Front wall for the sealed hull of a field robot, 40 a year. It carries the cameras and keeps out rain, mud and fertiliser.

Datum: ground under the front axle's middle; all in mm.

- Front face: 175 ahead. Camera unit centred 267 up: view 100 × 22, lamps 24 × 32 at ±72, M4 screws in two rows of seven, pitch 29, 22.5 above and below centre.
- Two side cameras look 55° off straight ahead. Outer face there: 155.5 off centre, 134.3 ahead, 274 up. Lens way 20; M4 screws at ±25 across, ±35 up; 47.5 above, a lamp's plug passes, and then the round-ended bush on its lead, 13.7 × 6, fills the hole.
- Side walls, 3 thick: outer faces ±184, front edges 91.9 ahead.
- Belly plate: outer face rises forward at 40° from 115 up, 44.5 ahead, to 222 up.
- Top edge: 328 up. The lid's M5 screws enter from the front at ±103, 314 up.

Three flat faces at fixed angles could be three plates, but that adds two upright welds next to the camera seats. I make one piece of 3 mm aluminium 5052, laser-cut and bent back by 55° on each side, with 3 mm inside radius. The same thickness as the walls suits the welds, and it is coated after welding.

All holes are cut in the flat, so the pattern in each face is true in itself. The side cameras' aim follows the bends, which are good to about 1°, so it must be calibrated once the cameras are fitted. The front face is 254 mm wide over the bends. The window is 104 × 24, and the M4 holes are 4.5 mm. Each side face has a 24 mm lens hole and a slot of 14 × 6.3 that lets the lamp's plug through.

The front face ends 221 mm up, just below the belly plate's top. The side faces must reach further down, as that plate falls away rearward. So each runs on as a triangle, down to 154 mm at the side wall. Two 6.4 mm holes take press-in blind nuts for the lid, which keep the hull tight.

The model, in CadQuery:

```python
"""Nose."""

import math
import cadquery as cq


def sin(degrees):
    return math.sin(math.radians(degrees))


def cos(degrees):
    return math.cos(math.radians(degrees))


def tan(degrees):
    return math.tan(math.radians(degrees))


def pairs(*points):
    """Each point and its mirror image across x = 0."""
    return [(side * x, *rest) for x, *rest in points for side in (1, -1)]


CLEAR = {3: 3.4, 4: 4.5, 5: 5.5, 6: 6.6, 8: 9}
CLINCH_HOLE = {3: 4.2, 4: 5.4, 5: 6.4, 6: 8.7}
T = 3
HALF, BELLY, WALL_TOP = 184, 115, 328
NOSE_Y, NOSE_HALF, FACET = -175, 127, 55
CHIN, CHIN_TOP = 40, 222
FACET_L = (HALF - NOSE_HALF) / cos(FACET)
CORNER_Y = NOSE_Y + FACET_L * sin(FACET)
CHIN_FOOT = NOSE_Y + T + (CHIN_TOP - BELLY) / tan(CHIN)
TAB_X = 103
TAB_HOLE_Z = 314
BEZEL_Z = 267
BEZEL_SCREWS = [(29 * k, y) for y in (-22.5, 22.5) for k in range(-3, 4)]
WINDOW = (106, 26)
LAMP_X, LAMP_OPENING = 72, (24, 32)
CORNER_Z = 274
CORNER_SIZE = (82, 84)
CORNER_SCREWS = pairs((25, -35), (25, 35))
CORNER_LAMP = (70, 10, 11)
LAMP_SPIGOT = (13.7, 6)
LENS_HOLE = 24


def grown(size, margin):
    return size[0] + 2 * margin, size[1] + 2 * margin


FRONT = cq.Plane((0, NOSE_Y, BEZEL_Z), (1, 0, 0), (0, -1, 0))
CORNER_LAMP_Y = (CORNER_SIZE[1] + CORNER_LAMP[1]) / 2 + 0.5


def corner(side, depth=0):
    """The outer face of a corner facet, or a plane that far beneath it."""
    normal = cq.Vector(side * sin(FACET), -cos(FACET), 0)
    middle = cq.Vector(side * (NOSE_HALF + HALF) / 2, (NOSE_Y + CORNER_Y) / 2, CORNER_Z)
    return cq.Plane(middle - normal * depth, (cos(FACET), side * sin(FACET), 0), normal)


def chin_z(y):
    return BELLY + (CHIN_FOOT - y) * tan(CHIN)


bottom = CHIN_TOP - 1
inner_x = NOSE_HALF - T * tan(FACET / 2)
end_x, end_y = HALF - T * sin(FACET), CORNER_Y + T * cos(FACET)

# the bent sheet: inside radius T, outside radius 2 * T
nose = (
    cq.Workplane("XY", origin=(0, 0, bottom))
    .polyline([
        (-HALF, CORNER_Y), (-NOSE_HALF, NOSE_Y), (NOSE_HALF, NOSE_Y), (HALF, CORNER_Y),
        (end_x, end_y), (inner_x, NOSE_Y + T), (-inner_x, NOSE_Y + T), (-end_x, end_y),
    ])
    .close()
    .extrude(WALL_TOP - bottom)
    .edges("|Z")
    .filter(lambda e: abs(e.Center().y - (NOSE_Y + T)) < 0.1)
    .fillet(T)
    .edges("|Z")
    .filter(lambda e: abs(e.Center().y - NOSE_Y) < 0.1)
    .fillet(2 * T)
)

for side in (1, -1):
    # each facet reaches down to the chin
    cheek = [
        (2 * T * tan(FACET / 2) - FACET_L / 2, bottom),
        (FACET_L / 2, chin_z(CORNER_Y + T * cos(FACET)) - 1),
        (FACET_L / 2, bottom),
    ]
    nose = nose.union(
        cq.Workplane(corner(side, T))
        .polyline([(side * u, z - CORNER_Z) for u, z in cheek])
        .close()
        .extrude(T)
    )
    nose = nose.cut(
        cq.Workplane(corner(side))
        .circle(LENS_HOLE / 2)
        .pushPoints(CORNER_SCREWS)
        .circle(CLEAR[4] / 2)
        .pushPoints([(0, CORNER_LAMP_Y)])
        .slot2D(*grown(LAMP_SPIGOT, 0.15))
        .extrude(-T)
    )

openings = (
    cq.Workplane(FRONT)
    .rect(*grown(WINDOW, -1))
    .pushPoints(pairs((LAMP_X, 0)))
    .rect(*LAMP_OPENING)
    .extrude(-T)
    .edges("|Y")
    .fillet(3)
)
screws = (
    cq.Workplane(FRONT)
    .pushPoints(BEZEL_SCREWS)
    .circle(CLEAR[4] / 2)
    .pushPoints(pairs((TAB_X, TAB_HOLE_Z - BEZEL_Z)))
    .circle(CLINCH_HOLE[5] / 2)
    .extrude(-T)
)

result = nose.cut(openings).cut(screws)
```
